Under a drone hangs one carrier for engine, fuel tank and load. Places are x, y in mm from the load's centre, y rearward.
- Hung from four M6 screws at (±128, ±108).
- Load: 20 kg on four nuts pressed through 14 mm holes at (±100, ±100), flanges 18 on top.
- Engine: 9 kg on M6 mounts, 25 across, at x −90 and 76, y −72 and 46.
- Rectifier: M4 at (120, −44) and (120, 64).
- Firewall: M4 at (±114, 160) and (±114, 177).
- Tank: 4 kg full, on pads 26 × 96 at (±68, 220); strap M4 at (±110, 195) and (±110, 211).
- Load's socket: M16 at (−126, 74). Hose clip: M5 at (166.5, −6).
- Landing shocks up to 29 g.
- Hands work round its edges when loads are hung.
- 120 a year.

All neighbours bolt to one plane, so a single flat plate does it, with no joints to work loose.

Shock decides thickness and alloy. With engine, full tank and load I estimate 13 MPa a g in a 6 mm plate, so about 380 MPa at 29 g. 7075 yields near 500 and springs back; 6061 would stay bent. A drop test must confirm it.

Mass comes out where nothing is bolted. Three windows with 18 mm corners open the plate under the engine, under the tank's middle and under the rectifier, and leave bands that join the hangers, mounts and load nuts. The outline is waisted on the left and narrows under the tank. A small lobe on the right carries the hose clip.

The plate is laser-cut. Small holes are drilled in a jig, and the four for the load nuts reamed, since those are pressed in. Outline and windows get a 0.4 chamfer on both faces, for the hands that reach round them.

CAD program (CadQuery, mm):

```python
"""Cradle plate."""

import cadquery as cq

CLEAR = {3: 3.4, 4: 4.5, 5: 5.5, 6: 6.6}  # clearance holes
BLEND = 6.5
STRUT_Y = 108
CRADLE_T = 6  # with engine, full tank and payload it bears 13 MPa a g: in 7075 it springs back from 39 g
CRADLE_EDGE = 0.4  # chamfer round its outline and windows, where hands hang the load
CRADLE_SIDE = [(140, 122, 10), (123, 140, 10), (123, 220, 8), (84, 230, 12), (84, 272, 10)]  # from the rear hanger on, under the tank
CRADLE = [(-140, -122, 10), (140, -122, 10), *CRADLE_SIDE, *[(-x, y, r) for x, y, r in CRADLE_SIDE[::-1]], (-140, 56, 10), (-106, 30, 16), (-106, -54, 16), (-140, -84, 10)]
CRADLE_WINDOWS, WINDOW_R = [((-7, -1), 134, 166), ((0, 189), 108, 126), ((109, 10), 38, 84)], 18
HANGER_X = 128
LOAD_NUTS = [(x, y) for x in (-100, 100) for y in (-100, 100)]  # payload face: four M6 on 200 x 200
LOAD_D = 14
PORT_AT = (-126, 74)
PORT_HOLE = 16.2
MOUNT_X = (-90, 76)
MOUNT_Y = (-72, 46)
MOUNTS = [(x, y) for x in MOUNT_X for y in MOUNT_Y]
RECTIFIER_AT, RECTIFIER = (120, 10), (42, 96, 52)
STRAP_Y = 203
STRAP_HOLES = [(x, y) for x in (-110, 110) for y in (-8, 8)]
WALL_SCREWS = [(x, y) for x in (-114, 114) for y in (160, 177)]
HOSE_X = 154
CRADLE_CLIP = -6
CLIP_LOBE = 22
HOSE_CLIP_SCREW = 12.5


def outline(corners, thickness):
    """A plate through (x, y) corners; a third number rounds that corner."""
    plate = cq.Workplane("XY").polyline([c[:2] for c in corners]).close().extrude(thickness)
    for x, y, *radius in corners:
        if radius:
            corner = cq.selectors.NearestToPointSelector((x, y, thickness / 2))
            plate = plate.edges("|Z").edges(corner).fillet(radius[0])
    return plate


STRUTS = [(sx, sy) for sy in (-1, 1) for sx in (-1, 1)]
HANGERS = [(sx * HANGER_X, sy * STRUT_Y) for sx, sy in STRUTS]
STRAP_SCREWS = [(x, STRAP_Y + y) for x, y in STRAP_HOLES]
RECTIFIER_SCREWS = [(RECTIFIER_AT[0], RECTIFIER_AT[1] + s * (RECTIFIER[1] / 2 + 6)) for s in (-1, 1)]
CRADLE_BOLTS = RECTIFIER_SCREWS + WALL_SCREWS + STRAP_SCREWS
LOBE_SCREW = (HOSE_X + HOSE_CLIP_SCREW, CRADLE_CLIP)


def make_cradle_blank():
    # the lobe's slot is centred inside the hose and ends round the clip's screw
    lobe_x = HOSE_X - CLIP_LOBE / 2
    lobe_length = 2 * (LOBE_SCREW[0] - lobe_x) + CLIP_LOBE
    lobe = cq.Workplane("XY").center(lobe_x, CRADLE_CLIP).slot2D(lobe_length, CLIP_LOBE).extrude(CRADLE_T)
    roots = cq.selectors.BoxSelector(
        (0, CRADLE_CLIP - CLIP_LOBE, -1), (HOSE_X, CRADLE_CLIP + CLIP_LOBE, CRADLE_T + 1)
    )
    blank = outline(CRADLE, CRADLE_T).union(lobe).edges("|Z").edges(roots).fillet(BLEND)
    for place, width, length in CRADLE_WINDOWS:
        window = cq.Workplane("XY").center(*place).rect(width, length).extrude(CRADLE_T)
        blank = blank.cut(window.edges("|Z").fillet(WINDOW_R))
    return blank


def make_cradle_plate():
    plate = make_cradle_blank().faces("|Z").edges().chamfer(CRADLE_EDGE)
    for places, d in [(HANGERS + MOUNTS, CLEAR[6]), (LOAD_NUTS, LOAD_D), ([PORT_AT], PORT_HOLE), (CRADLE_BOLTS, CLEAR[4]), ([LOBE_SCREW], CLEAR[5])]:
        plate = plate.faces(">Z").workplane(origin=(0, 0, CRADLE_T)).pushPoints(places).hole(d)
    return plate


result = make_cradle_plate()
```
